The back of a sealed outdoor instrument (−10 to +50 °C, 4,000 a year) meets the front at y 47, where the outline is 196 mm wide from z 9 to 151, or to 139.5 between x −87 and 24; the 3.2 mm rim has a groove 1.3×2.1 with a 1.5 mm sponge cord, and M3 bosses end at y 22 at (±88, 19), (−88, 129) and (88, 141). From behind, at y 58, it takes a battery 132×37×19 centred at (8, 42.5), its 6×10 socket, and a flush door 160×60×3 with foam 155×43.5×3 and M3 screws at x 0 and ±62, z 16.5 and 68.5. A stand with legs 5.5 thick, x 71.5 to 85, turns 65° on 2.5 mm pins at y 61.1, z 100; its heels rise 16 mm above the pins, with 0.85 mm side bumps 14.5 up. Above the lower stretch of the outline, the deck, the caps of four optical ports hinge at y 41, z 144.1; opened by 145°, they rest on the back.

This shell closes the case, houses the battery and carries the stand, which suits one PC-ABS moulding with a 2.5 mm back, 3.2 mm sides and 1° of draft on the outside. A tongue 1.1 high enters the groove and leaves 1 mm for the cord, squeezing it by a third. Four tubes reach down to the front bosses, so short screws can be used.

The battery bay is a closed box, 150 × 38.5 and 21 deep. Its left end is only 14 deep: the step stops the pack, and the space above it takes the plug and a finger. Round the bay, a step 1.9 deep squeezes the door's 3 mm foam, and a ledge carries the door.

The stand's heels swing into two pockets with sloping floors. A raised land on each stops the middle of the heel and leaves its sides free to spring. Small cheeks hold the bumps when folded, and V grooves hold them when open. Lugs 5 mm wide take the pins. A 2 mm hole lets the sealed case breathe through a membrane.

The part in CadQuery (millimetres):

```python
"""Rear shell."""

import cadquery as cq

HALF_W, BOTTOM, TOP, DECK = 98, 9, 151, 139.5  # at the seam; the optical ports stand on the deck
MID = (BOTTOM + TOP) / 2
SEAM, DEPTH = 47, 58
WALL, RIM, DRAFT, RIB_DRAFT = 2.5, 3.2, 1, 0.5
CORNER_R, EDGE_R = 4, 2.5
TOWER_X = -87.5
STEP_X = 24
STEP_RUN = 2.5
TONGUE_W = 1
TONGUE_H = 1.1
SLOPE_Y = 48  # behind this the deck falls away, so that the caps lie back
BOSS_D = 7.5
INSERT_D = 4
INSERT_L = 5
M3_CLEAR = 3.4
CASE_SCREWS, CASE_BOSS_Y, TUBE_D, TUBE_BORE = [(-88, 19), (88, 19), (-88, 129), (88, 141)], 22, 9.4, 6.4
BREATHER_AT = (0, 110)
BREATHER_D = 2
BATTERY_Z = 42.5
BAY = (150, 38.5, 21)
BAY_WALL = 2
NOOK_W, NOOK_DEEP, PACK_SOCKET = 16.5, 14, (6, 10, 10)  # beside the pack there is room for its plug, a finger and a thumb
PAD = (155, 43.5, 3)
PAD_ROOM = 1.9
DOOR = (160, 60, 3)
DOOR_T = 3
DOOR_SCREWS = [(i * 62, BATTERY_Z + k * 26) for i in (-1, 0, 1) for k in (-1, 1)]
LEDGE_Y = DEPTH - DOOR_T
BAY_Y, NOOK_Y, NOOK_AT = LEDGE_Y - BAY[2], LEDGE_Y - NOOK_DEEP, ((NOOK_W - BAY[0]) / 2, BATTERY_Z)
STAND_AXIS = (DEPTH + 3.1, 100)
STAND_X = (71.5, 85)
STAND_T = 5.5
STAND_OPEN, STAND_PIN, STAND_LUG, HEEL, HEEL_GAP, POCKET_DEEP, LAND = 65, (2.5, 24), 5, 16, 0.35, 13.5, (7, 1, 13)
BUMP_AT = (-1.4, 14.5)
BUMP_R = 1.2
CHEEK_H = 1
LEG_SIDES = [(side, x, way) for side in (-1, 1) for x, way in zip(STAND_X, (-1, 1))]  # a pawl and a lug stand at each

OPENED = cq.Location((0, *STAND_AXIS), (1, 0, 0), STAND_OPEN)


def prism(sketch, y0, y1, taper=0):
    """Extrudes a front view (x, z) from depth y0 to y1, narrowing by the taper."""
    return cq.Workplane("XZ", origin=(0, y0, 0)).placeSketch(sketch).extrude(y0 - y1, taper=taper)


def shapes(places, w, h=None, r=0):
    """A front view of circles of diameter w, or of rectangles w x h with corners r."""
    s = cq.Sketch().push(places)
    s = s.circle(w / 2) if h is None else s.rect(w, h)
    s = s.reset()
    return s.vertices().fillet(r).reset() if r else s


def panel(xs, zs):
    return shapes([(sum(xs) / 2, sum(zs) / 2)], xs[1] - xs[0], zs[1] - zs[0])


def outline(inset=0):
    """The case at the seam, seen from the front."""
    points = [
        (-HALF_W, BOTTOM),
        (HALF_W, BOTTOM),
        (HALF_W, TOP),
        (STEP_X + STEP_RUN, TOP),
        (STEP_X, DECK),
        (TOWER_X + 0.5, DECK),
        (TOWER_X, TOP),
        (-HALF_W, TOP),
    ]
    s = (
        cq.Sketch()
        .polygon(points + points[:1])
        .vertices(">>Y[-2]")
        .fillet(0.5)
        .reset()
        .vertices("<Y or >Y")
        .fillet(CORNER_R)
        .reset()
    )
    return cq.Sketch().face(s.wires().val().offset2D(-inset)[0]) if inset else s


def rear_form(inside=False):
    """The solid outside of the rear shell, or the room in it."""
    wall = WALL * inside
    form = prism(outline(RIM * inside), SEAM, DEPTH - wall, DRAFT)
    if not inside:
        form = form.faces(">Y").edges().fillet(EDGE_R)
    left, right, z = TOWER_X + 1.5 - wall, STEP_X - 1 + wall, DECK + SLOPE_Y - SEAM - 1.5 * wall
    corners = [(left, z), (right, z), (right + 1, z + 30), (left - 1, z + 30)]
    slope = cq.Wire.makePolygon([cq.Vector(a, SEAM, b) for a, b in corners], close=True)
    return form.cut(cq.Workplane(obj=cq.Solid.extrudeLinear(slope, [], cq.Vector(0, 30, -30))))


def heel_pockets(wall=0):
    """The stand's heels swing into these. A land on each sloping floor stops the middle of the heel, and leaves its pawls free."""
    inner, outer = STAND_X
    places = [(side * (inner + outer) / 2, STAND_AXIS[1] + HEEL / 2) for side in (-1, 1)]
    pockets = prism(
        shapes(places, outer - inner + 2 * (HEEL_GAP + wall), HEEL + 4 + 2 * wall),
        DEPTH - wall,
        DEPTH - POCKET_DEEP - wall,
        RIB_DRAFT,
    )
    above_floor = (
        cq.Workplane(cq.Plane(OPENED))
        .center(0, -STAND_T / 2 - LAND[1] - wall)
        .box(2 * HALF_W, 50, 100, centered=(True, False, True))
    )
    pockets = pockets.intersect(above_floor)
    if not wall:
        lands = (
            cq.Workplane(cq.Plane(OPENED))
            .workplane(offset=HEEL + 3 - LAND[2])
            .pushPoints([(x, -(STAND_T + LAND[1]) / 2) for x, z in places])
            .box(*LAND, centered=(True, True, False))
        )
        pockets = pockets.cut(lands)
    return pockets


def battery_bay(wall=0):
    """Its left end is a shallower nook, whose step stops the pack."""
    bay = prism(
        shapes([(0, BATTERY_Z)], BAY[0] + 2 * wall, BAY[1] + 2 * wall, 2 + wall), LEDGE_Y - wall, BAY_Y - wall, DRAFT
    )
    step = panel((-HALF_W, NOOK_AT[0] + NOOK_W / 2 - wall), (0, MID))
    return bay.cut(prism(step, BAY_Y - wall, NOOK_Y - wall, DRAFT))


def make_rear_shell():
    tongue = prism(outline((RIM - TONGUE_W) / 2), SEAM, SEAM - TONGUE_H).cut(
        prism(outline((RIM + TONGUE_W) / 2), SEAM, SEAM - TONGUE_H)
    )
    shell = (
        rear_form()
        .cut(rear_form(True))
        .union(tongue)
        .cut(prism(shapes([BREATHER_AT], BREATHER_D), DEPTH, DEPTH - WALL))
    )
    # Battery bay, with a ledge for the door, a step for its foam and a hole for the pack's socket
    bay, under = [(0, BATTERY_Z)], LEDGE_Y - BAY_WALL
    boss_end = LEDGE_Y - INSERT_L - 2.5
    shell = (
        shell.union(prism(shapes(bay, DOOR[0] + 4, DOOR[1] + 4, 4), DEPTH - WALL, under))
        .union(prism(shapes(bay, PAD[0] + 4, PAD[1] + 4, 4), under, under - PAD_ROOM))
        .union(battery_bay(BAY_WALL))
        .union(prism(shapes(DOOR_SCREWS, BOSS_D + 0.1), under, boss_end, RIB_DRAFT))
        .union(prism(shapes(DOOR_SCREWS, 4, 11), under, boss_end, RIB_DRAFT))
        .cut(prism(shapes(DOOR_SCREWS, INSERT_D), LEDGE_Y, LEDGE_Y - INSERT_L - 1))
        .cut(battery_bay())
        .cut(prism(shapes(bay, PAD[0] + 0.5, PAD[1] + 0.5, 2), LEDGE_Y, LEDGE_Y - PAD_ROOM))
        .cut(prism(shapes(bay, DOOR[0] + 0.6, DOOR[1] + 0.6, DOOR[2]), DEPTH, LEDGE_Y, RIB_DRAFT))
        .cut(prism(shapes([NOOK_AT], PACK_SOCKET[0] + 0.3, PACK_SOCKET[1] + 0.3, 0.5), NOOK_Y, NOOK_Y - BAY_WALL))
    )
    # Tubes for the case screws
    shell = (
        shell.union(prism(shapes(CASE_SCREWS, TUBE_D + 0.6), DEPTH - WALL, CASE_BOSS_Y, RIB_DRAFT))
        .cut(prism(shapes(CASE_SCREWS, TUBE_BORE + 0.6), DEPTH, CASE_BOSS_Y + WALL, RIB_DRAFT))
        .cut(prism(shapes(CASE_SCREWS, M3_CLEAR), CASE_BOSS_Y, DEPTH))
    )
    # Pockets and lugs for the stand; its bumps rest behind the cheeks when it is folded, and in the V grooves when it is open
    shell = shell.union(heel_pockets(WALL)).cut(heel_pockets())
    _, bump_y, bump_z = (OPENED * cq.Location((0, *BUMP_AT))).toTuple()[0]
    grooves = (
        cq.Sketch()
        .push([(side * leg, bump_z) for side, leg, way in LEG_SIDES])
        .regularPolygon(BUMP_R + 0.15, 4)
        .reset()
    )
    shell = shell.cut(prism(grooves, DEPTH, bump_y - BUMP_R, RIB_DRAFT))
    lug_xs = [side * (leg + way * (HEEL_GAP + STAND_LUG / 2)) for side, leg, way in LEG_SIDES]
    cheeks = prism(
        shapes([(x, STAND_AXIS[1] + BUMP_AT[1]) for x in lug_xs], STAND_LUG, STAND_LUG), DEPTH, DEPTH + CHEEK_H
    )
    pin = cq.Workplane("YZ").center(*STAND_AXIS).circle(STAND_PIN[0] / 2).extrude(HALF_W, both=True)
    lugs = (
        prism(shapes([(x, STAND_AXIS[1]) for x in lug_xs], STAND_LUG, 7), DEPTH, STAND_AXIS[0] + 2.8, DRAFT)
        .edges(">Y and |X")
        .fillet(2.8)
        .cut(pin)
    )
    return shell.union(cheeks).union(lugs)


result = make_rear_shell()
```
